A robot's carriage runs up and down behind two slots in its column. At its lowest it stops 25 mm above the solid foot of each slot. The lowest stretch of slot must look closed, yet a finger caught there must be able to push in and escape.

Datum: the lower outer corner of a shallow recess in the column's face.

- The recess is 16 mm wide, 56 mm high and 2 mm deep, with R3.2 at the datum corner.
- Its lowest 20 mm has a solid floor; above that the slot is open right through.
- The carriage runs 8 mm behind the column's face. One of its arms reaches out through each slot, and at its lowest stops 5 mm above the recess.
- On the inner side the edge of a removable cover stands 0.4 mm beyond the recess.
- The left and right slots mirror each other.
- Nothing may stand proud of the face.
- Indoor use, wiped by hand; 1,200 a year.

It has to be firm enough to stand up by itself and soft enough to fold under a finger. A strip of 1.5 mm EPDM does both. With a stiffness of about 3 N/mm² and a weight of 0.0000128 N/mm³, it would buckle under its own weight only from a free height of ∛(7.84 x 3 x 1.5² / (12 x 0.0000128)) = 70 mm, and it has 36 mm.

A strip of 2 mm would be too thick for the recess: such sheet may run 0.3 mm over its thickness and the glue adds about 0.1 mm, so it could stand 0.4 mm proud of the face. At 1.5 mm the same sum gives 1.5 + 0.3 + 0.1 = 1.9 mm, which stays 0.1 mm below the face.

The strip is 16 x 56 mm. Its lowest 20 mm lies on the solid floor and is glued there; the upper 36 mm stands free across the slot and bends inwards from that root. Glued all round, it would be a closed membrane and would not let the finger through.

Over the free length the outer edge is cut back by 0.4 mm, so it does not rub on the slot's side as it folds. The lower corner has the recess's R3.2. It is a flat shape with no front or back, so a simple cutting die makes it and the same piece, turned over, fits the other slot.

The model, in FreeCAD:

```python
"""Slot filler. x runs from the slot's outer edge toward the front cover, and y up from the bench: the datum corner lies at x = 0, y = 124."""

import FreeCAD as App
import Part
from FreeCAD import Vector

MOUTH, SLOT_EDGE, SLOT_BOTTOM = 32, 48, 180  # the column's lips reach to MOUTH, and are milled back to SLOT_EDGE for the slots
SLOT_FOOT, SLOT_R = 144, 3.2  # 25 mm under the carriage at its lowest, ISO 13854; from here to SLOT_BOTTOM a soft strip fills each slot
FILLER_T, FILLER_LAP, FILLER_PLAY = 1.5, 20, 0.4  # it is glued in a recess of the lip, 2 deep, which leaves room for thick sheet and glue; its free end folds away under a finger
FILLER_RECESS = (SLOT_FOOT - FILLER_LAP, SLOT_BOTTOM)

filler = Part.makeBox(SLOT_EDGE - MOUTH, FILLER_RECESS[1] - FILLER_RECESS[0], FILLER_T, Vector(0, FILLER_RECESS[0], 0))
filler = filler.cut(Part.makeBox(FILLER_PLAY, SLOT_BOTTOM - SLOT_FOOT, FILLER_T, Vector(0, SLOT_FOOT, 0)))
corner = Vector(0, FILLER_RECESS[0], FILLER_T / 2)
filler = filler.makeFillet(SLOT_R, [e for e in filler.Edges if e.CenterOfMass.distanceToPoint(corner) < 0.001])

result = filler
Part.show(result)
```
